We lift a 237 kg shuttle, tote included, by four eye bolts, two in each end housing. I need the piece that takes one pair.

Measure from the middle of the housing's inner wall: x along the wall, y out from its face. The M8 eyes stand at x ±313, y 21. Each has a 13 mm shank, a shim of up to 0.7 mm under its collar, and its ring's centre 18 mm above the collar's seat. The worst pull is 1,650 N at 45°, toward the shuttle's middle: 1,167 N up, 818 N along the wall toward x 0, and 832 N toward the wall.

The piece is joined to the wall and to the top edges of two side plates, whose inner faces are at x ±324. The lid lies on it, with skirts at x ±355, and its strip takes M4 screws at x ±102, y 18. In one housing of the two, an M5 jack screw hangs from it at x 151, y 18, with its head under the lid. Yearly need: 600.

A straight bar does all of this, so I take 35 × 10 mm flat bar in S235, saw it to 700 mm and weld it in. Its holes are drilled and tapped after welding, which keeps the eyes in place.

The section at an eye's hole decides the size. The ring's centre stands 23.5 mm above the bar's mid-thickness, and the side plate is 11 mm away: 818 × 23.5 + 1,167 × 11 = 32 N m, with the two added to be safe. With the 8 mm hole taken out, 27 × 10² / 6 = 450 mm³ remains. That gives 71 MPa. The pull toward the wall also twists the bar, and the eye stands 3.5 mm off its centre line: 832 × 23.5 + 1,167 × 3.5 = 24 N m. On 0.26 × 27 × 10² = 702 mm³ that is 34 MPa of shear. Together they come to √(71² + 3 × 34²) = 92 MPa, against a yield of 235.

Ten millimetres also gives the M8 thread 1.25 diameters, and the shank's tip still passes through on the thickest shim.

The jack screw's hole is countersunk, so its head lies under the lid. I drill it in every bar: one part number then serves both housings. The ends stop 5 mm short of the lid's skirts.

The model, in build123d:

```python
"""Top bar. Here y counts from the shuttle's middle: the wall's face, y 0 in the text above, lies at y = 297. The bar's underside is z = 0."""

from build123d import *

BAY_Y = 293  # bay face of the inner wall
STRIP_Y = 315
STRIP_SCREW_X = 102
EYES = [(-313, 318), (313, 318)]
CLEAR = {2: 2.4, 3: 3.4, 4: 4.5, 5: 5.5, 6: 6.6, 8: 9}
WALL_T = 4
WALL_Y = BAY_Y + WALL_T
BAR_L, BAR_W, BAR_T = 700, 35, 10
MOTOR_PLATE_X = 140
MOTOR_PLATE_T = 6
SLIDE_T = 10
SLIDE_X = MOTOR_PLATE_X + MOTOR_PLATE_T
JACK_SCREW = (SLIDE_X + SLIDE_T / 2, 315)
CUT = Mode.SUBTRACT


def span(x0, x1, y0, y1, radius=0, mode=Mode.ADD):
    with Locations(((x0 + x1) / 2, (y0 + y1) / 2)):
        if radius:
            RectangleRounded(x1 - x0, y1 - y0, radius, mode=mode)
        else:
            Rectangle(x1 - x0, y1 - y0, mode=mode)


def holes(points, d):
    with Locations(*points):
        Circle(d / 2, mode=CUT)


def grid(centre, across, up):
    return list(dict.fromkeys((centre[0] + i * across / 2, centre[1] + k * up / 2) for i in (-1, 1) for k in (-1, 1)))


def countersink(points, z, d):
    """For ISO 10642 heads, in a face that looks up at height z."""
    with Locations(*[(x, y, z) for x, y in points]):
        CounterSinkHole(CLEAR[d] / 2, 1.12 * d, counter_sink_angle=90)


STRIP_SCREWS = grid((0, STRIP_Y), 2 * STRIP_SCREW_X, 0)

with BuildPart() as bar:
    with BuildSketch():
        span(-BAR_L / 2, BAR_L / 2, WALL_Y, WALL_Y + BAR_W)
        holes(EYES, 8)
        holes(STRIP_SCREWS, 4)
    extrude(amount=BAR_T)
    countersink([JACK_SCREW], BAR_T, 5)

result = bar.part
```
